Under the middle of a moving platform's rear beam, a post and sloping braces form an underslung truss that stops the beam sagging; one post goes into each machine, three a year. Taking the beam's 90 mm wide underside as datum, two 50 mm square braces meet the post's left and right faces 335 mm down, rising outward at 30°, and two 40 mm round braces meet the same faces 400 mm down, running forward and up. The beam presses on the post with up to 12 kN, a third of 1,800 kg at 20 m/s², and a 400 × 58 mm cover is screwed to the rear face by four M5 screws, ±175 mm along and ±16 mm across from its middle. A ribbed plastic plug is pressed into the post's open lower end.

All neighbours but the plug are welded to flat faces or screwed on, so a square hollow section suits: mild steel S235, 70 × 70 × 3 mm, sawn square to 430 mm. It fits under the 90 mm beam with 10 mm on each side for the weld.

The length follows from the braces. The round ones land 400 mm down, and 30 mm more leaves their slanting weld on full wall. On the same faces they stay about 13 mm clear of the square braces above.

Stress is low: where two screw holes cut the rear wall, 12,000 N / 735 mm² = 16 MPa. The 70 mm width is chosen for the joints and the cover rather than for strength.

A 3 mm wall is thin for M5 threads and can't be reached from inside, so the four holes are countersunk for blind rivet nuts.

The part in build123d (millimetres):

```python
"""King post, lying along x about its middle: the beam's underside is at x = 215, and the rear face is z = 35."""

import math
from build123d import *

def tan(degrees):
    return math.tan(math.radians(degrees))


def corners(x, y):
    return [(x, y), (-x, y), (-x, -y), (x, -y)]


RIVET_NUTS, RIVET_SINK = {5: (7, 12, 6), 6: (9, 15, 8), 8: (11, 17, 10)}, 1.5  # by thread: hole, length, threaded length
KING_BOX = (70, 70, 3)
KING_L = 430
KING_BOLTS = corners(175, 16)


def revolved(profile):
    """A turned body from its (radius, z) outline."""
    with BuildPart() as body:
        with BuildSketch(Plane.XZ):
            Polygon(*profile, align=None)
        revolve(axis=Axis.Z)
    return body.part


def rivet_holes(plane, points, d, wall):
    """Countersunk holes for rivet nuts, through one wall."""
    r = RIVET_NUTS[d][0] / 2
    hole = revolved([(0, 0), (r + RIVET_SINK, 0), (r, -RIVET_SINK), (r, -wall), (0, -wall)])
    return [plane.location * Pos(x, y) * hole for x, y in points]


def section(box):
    """A flat bar (w, h), or a hollow section (w, h, wall) with corners of twice its wall."""
    with BuildSketch() as face:
        if len(box) == 2:
            Rectangle(*box)
        else:
            w, h, wall = box
            RectangleRounded(w, h, 2 * wall)
            RectangleRounded(w - 2 * wall, h - 2 * wall, wall, mode=Mode.SUBTRACT)
    return face.sketch


def beam(box, length, start=0, end=0):
    """A sawn length along x about the origin. A mitre moves its cut by tan(mitre) * y."""
    with BuildPart() as bar:
        extrude(Plane.YZ * section(box), amount=length / 2 + box[0], both=True)
        split(bisect_by=Plane((-length / 2, 0, 0), z_dir=(1, -tan(start), 0)), keep=Keep.TOP)
        split(bisect_by=Plane((length / 2, 0, 0), z_dir=(1, -tan(end), 0)), keep=Keep.BOTTOM)
    return bar.part


with BuildPart() as post:
    add(beam(KING_BOX, KING_L))
    add(rivet_holes(Plane.XY.offset(KING_BOX[1] / 2), KING_BOLTS, 5, KING_BOX[2]), mode=Mode.SUBTRACT)

result = post.part
```
